Two of these carry the forearm of a prosthesis on its elbow pin, one from each side.
- The forearm's steel and aluminium plates form a stack 13 mm thick with a 10 mm bore. The outer plate on one side is 4 mm thick.
- Pin: stainless steel, 7.98 mm diameter.
- Fork ears of anodised aluminium stand on both sides, 15 mm apart, with ends of 11 mm radius. The stack is pushed in between them at assembly, with no play left.
- The ears are clamped with 960 N. The faces must then rub with about 2.4 N m, so that the unlocked forearm does not drop.
- Load across the pin: up to 2,150 N, at rest.
- No lubrication by the wearer.
- Needed: 400 a year.

Bearing and brake can be one piece: a flanged bush, whose bore runs on the pin and whose flange rubs on the ear. Phosphor bronze suits both, against steel and against anodised aluminium.

The flange is 1 mm thick, since two of them fill the 15 mm gap round the 13 mm stack. It is 22 mm across, like the ears. With 960 N on two faces of 7 mm mean radius and a coefficient of 0.18, the drag is 2.4 N m.

The sleeve is 4 mm long, the thickness of the thinner plate, and 10.04 mm outside for a press fit. The bore is turned to 8.03 mm because pressing closes it to 8.00. If one bush took all 2,150 N, pressure on 8 x 5 mm would be 54 MPa, acceptable at rest.

A bevel 1 mm wide and 0.3 mm deep round the flange spreads the ears as the stack goes in. Everything is turned from bar.

CAD program (FreeCAD, mm):

```python
"""Pivot bush."""

import FreeCAD as App
import Part
from FreeCAD import Vector

PIVOT_D = 8
BUSH_D, BUSH_LONG, BUSH_FLANGE, BUSH_CLOSES = 10, 4, (22, 1), 0.03  # pressing closes a bush's bore to its nominal size
FLANGE_LEAD = (1, 0.3)  # width and depth of the bevel that spreads the ears as the link goes into the fork


def turned(profile):
    """The solid of revolution about Z of a profile of radius, Z."""
    points = [Vector(r, 0, z) for r, z in profile]
    face = Part.Face(Part.makePolygon(points + points[:1]))
    return face.revolve(Vector(0, 0, 0), Vector(0, 0, 1), 360)


def bush_profile(size, flange):
    """The outside of a flanged bush, from its nose; it is 0.04 tight in its seat."""
    (d, long), (rim, thick) = size, flange
    r = d / 2 + 0.02
    return (r - 0.4, long), (r, long - 0.4), (r, 0), (rim / 2, 0), (rim / 2, -thick)


def flange_bevel(flange, lead):
    """The bevel round a flange's outer face, from the rim inward."""
    (rim, thick), (wide, deep) = flange, lead
    return (rim / 2, deep - thick), (rim / 2 - wide, -thick)


size = (BUSH_D, BUSH_LONG)
flange = BUSH_FLANGE
shaft = PIVOT_D
lead = FLANGE_LEAD

bore = shaft / 2 + BUSH_CLOSES / 2
*outside, corner = bush_profile(size, flange)

result = turned((*outside, *(flange_bevel(flange, lead) if lead else [corner]), (bore, -flange[1]), (bore, size[1])))
Part.show(result)
```
